This shaft turns the main rotor of a 45 kg unmanned helicopter at 1,200 rpm. Heights are from the underside of its lower bearing.

- Ball bearings, bore 15 mm: 0 to 9 and 154 to 163 mm; a thrust bearing, 54 to 63 mm; a clamped collar, 163 to 174 mm.
- Drive sleeve, bore 15.03 mm: an M5 cross bolt at 16.5 mm.
- Swashplate ball, bore 15.05 mm: its centre slides from 213 to 233 mm.
- Rotor hub: a 15 mm socket from 263 to 297 mm, closed at the top, with an M5 cross bolt at 283 mm, parallel to the first.

Torque is 33 N m in hover and 60 N m at peak, and lift is 440 N. Both enter or leave at the cross bolts. The bearings must slide off by hand for repair. Spray mist reaches the upper half. Build rate: 200 a year.

Every piece that rides on it has a bore of 15 mm or a few hundredths more, so the mast is one plain diameter, 296 mm long, which leaves 1 mm free at the hub's closed end. With no shoulders it can be ground centreless in one pass, and all parts slide on from either end past 0.5 mm chamfers.

The cross holes decide the steel. At 60 N m the pressure at the edge of a hole is about 6 × 60,000 / (5 × 15²) = 320 MPa, too much for soft bar. I use tempered 42CrMo4. Torsion at the drilled section, with about 3,370 mm⁴ left, is 60,000 × 7.5 / 3,370 = 134 MPa.

Both holes are 5.1 mm and drilled in one jig, so that they come out parallel. Grinding follows drilling and removes the burrs from the running surface. Bending from the rotor head is not in these sums and needs a fatigue test. Bare ground steel also needs an oily wipe after spraying.

The model, in build123d:

```python
"""Mast."""

from functools import cache
from build123d import *

SLEEVE_Z = 457
SLEEVE_BOLT = 5.5
MAST_D, MAST_Z, MAST_TOP = 15, 446, 742
ROTOR_Z = 757
HUB_BOLT_Z = -28
X = Vector(1, 0, 0)


def turn(profile, axis=Axis.Z, mode=Mode.ADD):
    """Revolves a profile of (radius, station) about an axis."""
    plane = Plane(axis.position, z_dir=axis.direction)
    revolve(Face(Wire.make_polygon([plane.from_local_coords((r, 0, s)) for r, s in profile])), axis, mode=mode)


def rod(start, way, d, length, mode=Mode.ADD):
    add(Solid.make_cylinder(d / 2, length, Plane(Vector(start), z_dir=way)), mode=mode)


def hole(start, way, d, depth):
    rod(start, way, d, depth, Mode.SUBTRACT)


def stepped(*steps, chamfer=0.5):
    """An outside from (diameter, from, to), with both ends chamfered."""
    points = [(d / 2, s) for d, a, b in steps for s in (a, b)]
    (r0, s0), (r1, s1) = points[0], points[-1]
    return [(0, s0), (r0 - chamfer, s0), (r0, s0 + chamfer), *points[1:-1], (r1, s1 - chamfer), (r1 - chamfer, s1), (0, s1)]


MAST_SHAPE = stepped((MAST_D, 0, MAST_TOP - MAST_Z))


@cache
def make_mast():
    with BuildPart() as mast:
        turn(MAST_SHAPE)
        for z in (SLEEVE_Z + SLEEVE_BOLT, ROTOR_Z + HUB_BOLT_Z):
            hole((-MAST_D, 0, z - MAST_Z), X, 5.1, 2 * MAST_D)
    return mast.part


result = make_mast()
```
